Overload clutch in a toy's drive: this piece turns with the crank shaft, and a sprung gear drives it until a child holds a leg.

Distances run along the shaft from the gear's driving face, positive through the gear.
- Shaft: steel, 3 mm, with a flat 1 mm from its axis all along.
- Cranks are pressed on the shaft at both sides; their ends stand at -1.6 and 17.6 mm, and this piece sets their distance.
- Gear: 4 mm thick, bore 5.4 mm and slightly tapered, free to turn and to slide back. Its face has four pockets at 6.5 mm radius, 2.8 mm long radially, 3.08 mm wide, 1.02 mm deep, with 45-degree flanks.
- Spring behind the gear: 5.5 mm inside, 5.9 N.
- A neighbouring pinion leaves 9.4 mm of radius.
- Carries 46 mN m; slips near 70 mN m, greased.
- 200,000 a year.

The teeth slide under load each time a leg is held, so the piece is moulded in acetal, which wears well against a greased gear.

A disc, 16 mm across and 1.6 mm thick, carries four ramp teeth 1 mm high. Their flanks lie at 45 degrees like the pockets', so torque pushes the gear back against its spring. Each tooth is 2.2 mm long, 0.3 mm short of the pocket at either end, which keeps its corners free as it turns out.

A 5.3 mm sleeve is the gear's bearing. It runs on under the spring to the far crank, so disc and sleeve together space the cranks 19.2 mm apart.

The D-shaped bore is 0.06 mm tight, but grips over only 7.6 mm. Beyond that it opens clear of the shaft, which shortens the press and lets the core draw.

CAD program (FreeCAD, mm):

```python
"""Clutch dog. It is pressed along the shaft until its sleeve meets the left crank; the right crank then meets its disc."""

import math
import FreeCAD as App
import Part
from FreeCAD import Vector

PIN_DRAFT = 0.6  # on ribs, bosses and bores
OUTPUT_X = (4, 8)
SHAFT_D = 3
SHAFT_FLAT = 1
PRESS = 0.06
DOG_D, DOG_T, DOG_SLEEVE_D, DOG_GRIP = 16, 1.6, 5.3, 6
SLEEVE_X = OUTPUT_X[1] + DOG_T
DOG_L = OUTPUT_X[1] + SLEEVE_X
RAMP_R, RAMP_L, RAMP_W, RAMP_H = 6.5, 2.2, 3, 1


def slope(degrees):
    return math.tan(math.radians(degrees))


def post(at, d, z0, z1, draft=0):
    """A round pin, d across at z0, that leans in by its draft toward z1."""
    base, axis, long = Vector(*at, z0), Vector(0, 0, z1 - z0), abs(z1 - z0)
    if draft:
        return Part.makeCone(d / 2, d / 2 - long * slope(draft), long, base, axis)
    return Part.makeCylinder(d / 2, long, base, axis)


def ramps(play=0, room=0):
    """The clutch's four teeth, with flanks at 45 degrees; with play at the flanks and room at the ends, their pockets."""
    half, high = RAMP_W / 2 + play, RAMP_H + play / 2
    x = RAMP_R - RAMP_L / 2 - room
    points = [Vector(x, y, z) for y, z in ((-half, 0), (half, 0), (half - high, high), (high - half, high))]
    flank = Part.Face(Part.makePolygon(points + points[:1]))
    tooth = flank.extrude(Vector(RAMP_L + 2 * room, 0, 0))
    return [tooth.rotated(Vector(0, 0, 0), Vector(0, 0, 1), angle) for angle in (0, 90, 180, 270)]


def shaft_face(grow=0):
    """The crank shaft's section, with its flat toward +y."""
    r, flat = (SHAFT_D + grow) / 2, SHAFT_FLAT + grow / 2
    x = math.sqrt(r**2 - flat**2)
    left, right = Vector(-x, flat, 0), Vector(x, flat, 0)
    arc = Part.Arc(left, Vector(0, -r, 0), right).toShape()
    return Part.Face(Part.Wire([arc, Part.LineSegment(right, left).toShape()]))


dog = post((0, 0), DOG_D, 0, -DOG_T)
dog = dog.fuse(post((0, 0), DOG_SLEEVE_D, 0, DOG_L, PIN_DRAFT))
dog = dog.multiFuse(ramps()).removeSplitter()

bore = shaft_face(-PRESS).rotated(Vector(0, 0, 0), Vector(0, 0, 1), 180)
bore = bore.translated(Vector(0, 0, -DOG_GRIP)).extrude(Vector(0, 0, 2 * DOG_GRIP))
dog = dog.cut(bore)

# clear of the shaft, with a lead-in
dog = dog.cut(post((0, 0), SHAFT_D + 0.1, DOG_GRIP, DOG_L, -PIN_DRAFT))
dog = dog.cut(post((0, 0), SHAFT_D + 0.1, DOG_GRIP, DOG_GRIP - 0.7, 45))

result = dog.removeSplitter()
Part.show(result)
```
